- Joins a robot's swinging rear axle plate to its lengthwise pivot shaft.
- Datum: the shaft's axis at the block's front face; y forward, z up.
- Shaft: 16.98 mm, entering 43 mm from the front. Its 22 mm collar bears on the front face; its rear end has an M8 thread, for a screw with a 21 mm washer.
- Axle plate: 6 mm thick, top face at z = −23. It has 5.5 mm holes at (±18, −8) and (±18, −36), and 4 mm dowels standing 6 mm proud at (±18, −22).
- Load: the wheels push the plate up with 200 N, 600 N in bumps, 96 mm behind the datum.
- A bearing housing stands 12 mm ahead. The motors begin 66 mm behind, and the M8 head with its washer needs 12 mm of that.
- Dry indoor use; 300 a year.

The shaft must stand square to the wheel axis, so bore and foot belong in one solid piece. It is milled from 6061-T6; 300 a year would not repay a casting die.

The block is 44 mm long and the shaft enters 43 mm. The end washer therefore bears on the block, and the M8 screw pulls the collar tight against the front face.

In a bump the plate levers about the block's rear edge. The two front screws then hold 600 × 52 / 36 = 867 N between them, which is light work for M5. Their threads are 12 mm deep and sit beside the bore, 18 mm off centre, in a 50 mm wide foot.

One dowel enters a reamed hole and places the block. The other enters a slot that points at the first, so it only fixes the angle and small errors in spacing do no harm.

The model, in build123d:

```python
"""Pendulum block. From its front face, with the pendulum's axis along y."""

import math
from build123d import *

PITCH = {3: 0.5, 4: 0.7, 5: 0.8, 6: 1, 8: 1.25, 10: 1.5}
CORE = {3: 2.5, 4: 3.3, 5: 4.2, 6: 5, 8: 6.8}
RUN_OUT = 2  # pitches of drilled hole under a blind thread
DRILL_POINT = 118
LEAD_IN = 0.5  # chamfer of bores and shaft ends
DOWEL_D = 4
DOWEL_L = 12
DOWEL_DRILL = 3.8
DOWEL_ROOM = 1  # reamed past a dowel's tip
DOWEL_SLOT = (5, 4.02)  # the second dowel of each pair only clocks its block, and is free toward the first
PLATE_T = 6
PIVOT_RISE = 23
PIVOT_BEARING = (17, 35, 10)
BLOCK_W = 50
BLOCK_L = 44
BLOCK_H = 40
BLOCK_SCREWS, BLOCK_DOWELS = ([(x, -BLOCK_L / 2 + y) for x in (-18, 18) for y in rows] for rows in ((-14, 14), (0,)))
FOOT_THREAD = 12  # M5 threads that are reached from under a plate
X, Y, Z = Vector(1, 0, 0), Vector(0, 1, 0), Vector(0, 0, 1)


def facing(point, way, across=None):
    """The place at point whose z axis points along way."""
    return Location(Plane(point, x_dir=across or (Y if abs(Vector(way).X) > 0.9 else X), z_dir=way))


def turned(*profile):
    """A solid of revolution about z through (radius, z) corners."""
    with BuildPart() as solid:
        with BuildSketch(Plane.XZ):
            Polygon(*profile, align=None)
        revolve(axis=Axis.Z)
    return solid.part


def tapped_hole(size, depth):
    """A blind thread from z = 0 down, with its drilled run-out and point."""
    core, drilled = CORE[size] / 2, depth + RUN_OUT * PITCH[size]
    point = core / math.tan(math.radians(DRILL_POINT / 2))
    return turned((0, 0), (0, -drilled - point), (core, -drilled), (core, -depth), (size / 2, -depth), (size / 2, 0))


def dowel_hole(plate):
    """A blind reamed hole from z = 0 down, for a dowel that stands in a plate of this thickness."""
    r, core, reamed = DOWEL_D / 2, DOWEL_DRILL / 2, DOWEL_L - plate + DOWEL_ROOM
    point = core / math.tan(math.radians(DRILL_POINT / 2))
    return turned((0, 0), (0, -reamed - DOWEL_ROOM - point), (core, -reamed - DOWEL_ROOM), (core, -reamed), (r, -reamed), (r, 0))


def dowel_slot(hole, slot, plate):
    """A blind slot in an underside, for the second dowel of a pair; it points at the first one's hole."""
    with BuildPart() as seat:
        with BuildSketch(Plane(slot, x_dir=Vector(slot) - Vector(hole), z_dir=Z)):
            SlotOverall(*DOWEL_SLOT)
        extrude(amount=DOWEL_L - plate + DOWEL_ROOM)
    return seat.part


def dowel_seats(hole, slot, plate):
    """In an underside: a reamed hole and a slot, for two dowels that stand in a plate of this thickness."""
    with BuildPart() as seats:
        with Locations(facing(hole, -Z)):
            add(dowel_hole(plate))
        add(dowel_slot(hole, slot, plate))
    return seats.part


r = PIVOT_BEARING[0] / 2
with BuildPart() as block:
    with Locations((0, 0, -PIVOT_RISE)):
        Box(BLOCK_W, BLOCK_L, BLOCK_H, align=(Align.CENTER, Align.MAX, Align.MIN))
    with Locations(facing((0, 0, 0), Y)):
        add(turned((0, 0), (0, -BLOCK_L), (r, -BLOCK_L), (r, -LEAD_IN), (r + LEAD_IN, 0)), mode=Mode.SUBTRACT)
    with Locations(*[facing((x, y, -PIVOT_RISE), -Z) for x, y in BLOCK_SCREWS]):
        add(tapped_hole(5, FOOT_THREAD), mode=Mode.SUBTRACT)
    add(dowel_seats(*[(x, y, -PIVOT_RISE) for x, y in BLOCK_DOWELS], PLATE_T), mode=Mode.SUBTRACT)

result = block.part
```
